Between a robot's column and its turning neck the drive needs a cover. Four M4 tapped spacers end in one level plane, the datum, at x = ±66, y = 18 and x = ±45, y = -52 mm from the column's axis. The column's shell, 215 mm across, ends 41 mm below that plane, and the cover must hide its rim. Toward -y, over a width of about 185 mm, a chest panel takes the shell's place: it ends at the same height but lies 3.1 mm further in, and a screen wider than the column stands before it and reaches above the cover. A neck collar 72 mm across passes up through the middle and turns 80 degrees each way; it must never rub. The cover goes on from above before the head does and carries nothing but a resting hand. Indoor use, 200 a year.

The cover is a shallow bowl turned upside down, which is the easiest shape to form. I take ABS with a 3 mm wall and lean the side by 3 degrees so that it leaves the tool.

The rim reaches 45 mm below the spacers' plane and so laps the shell by 4 mm. Inside it leaves 0.5 to 0.7 mm a side round the shell: enough to slip over, too little to show. Over the chest panel it leaves 3.6 to 3.8 mm, but that gap opens downward, and the screen hides it from the front. A wide chamfer leads from the side to a top 170 mm across, whose edges are rounded so that the sheet doesn't thin sharply there.

The top lies flat on the four spacers, under M4 screws in 4.5 mm holes. The middle hole is 75 mm, so the collar turns with 1.5 mm of air all round. Hole and rim are routed after forming, then the cap is painted.

CAD program (CadQuery, mm):

```python
"""Shoulder cap. z is the height above the floor; the spacers' plane lies at z = 1113.16."""

import math
import cadquery as cq

SHEET = 3.04
CLEAR = {2: 2.4, 3: 3.4, 4: 4.5, 5: 5.5}  # clearance holes; holes at the thread's own size are tapped
WALL = 3  # formed shells
CHASSIS_Z = 100
CHASSIS_TOP = CHASSIS_Z + SHEET
POST_L = 123
LOWER_Z = CHASSIS_TOP + POST_L
LOWER_TOP = LOWER_Z + SHEET
COLUMN_L = 748
COLUMN_TOP = LOWER_TOP + COLUMN_L
SHOULDER_R, SHOULDER_TOP_R, SHOULDER_RIM, SHOULDER_KNEE, SHOULDER_HOLE = 111.2, 85, 1068, 1079, 75
NECK_LIFT = 80
SHOULDER_LIFT = 50
NECK_PLATE_Z = COLUMN_TOP + SHEET + NECK_LIFT
SHOULDER_TOP = NECK_PLATE_Z + SHEET + SHOULDER_LIFT + WALL
NECK_STANDOFFS = [(-66, 18), (66, 18), (-45, -52), (45, -52)]


def turned(points):
    """A body of revolution about z through (radius, z) points."""
    return cq.Workplane("XZ").polyline(points).close().revolve(360, (0, 0, 0), (0, 1, 0))


def shoulder_body(grow, low):
    draft, knee = math.tan(math.radians(3)), complex(SHOULDER_R - 0.6, SHOULDER_KNEE)
    slope = complex(SHOULDER_TOP_R, SHOULDER_TOP) - knee
    run = slope.real / slope.imag
    side = lambda z: knee.real + (knee.imag - z) * draft + grow
    chamfer_r = lambda z: knee.real + (z - knee.imag) * run + grow * math.hypot(1, run)
    meet = knee.imag + (side(knee.imag) - chamfer_r(knee.imag)) / (run + draft)
    top = SHOULDER_TOP + grow
    body = turned([(0, low), (side(low), low), (side(meet), meet), (chamfer_r(top), top), (0, top)])
    body = body.edges("%CIRCLE").edges(">>Z[1]").fillet(8 + grow)
    return body.edges(">Z").fillet(6 + grow)


cap = (
    shoulder_body(0, SHOULDER_RIM)
    .cut(shoulder_body(-WALL, SHOULDER_RIM - 1))
    .faces(">Z")
    .workplane(origin=(0, 0, SHOULDER_TOP))
    .hole(SHOULDER_HOLE)
    .pushPoints(NECK_STANDOFFS)
    .hole(CLEAR[4])
)

result = cap
```
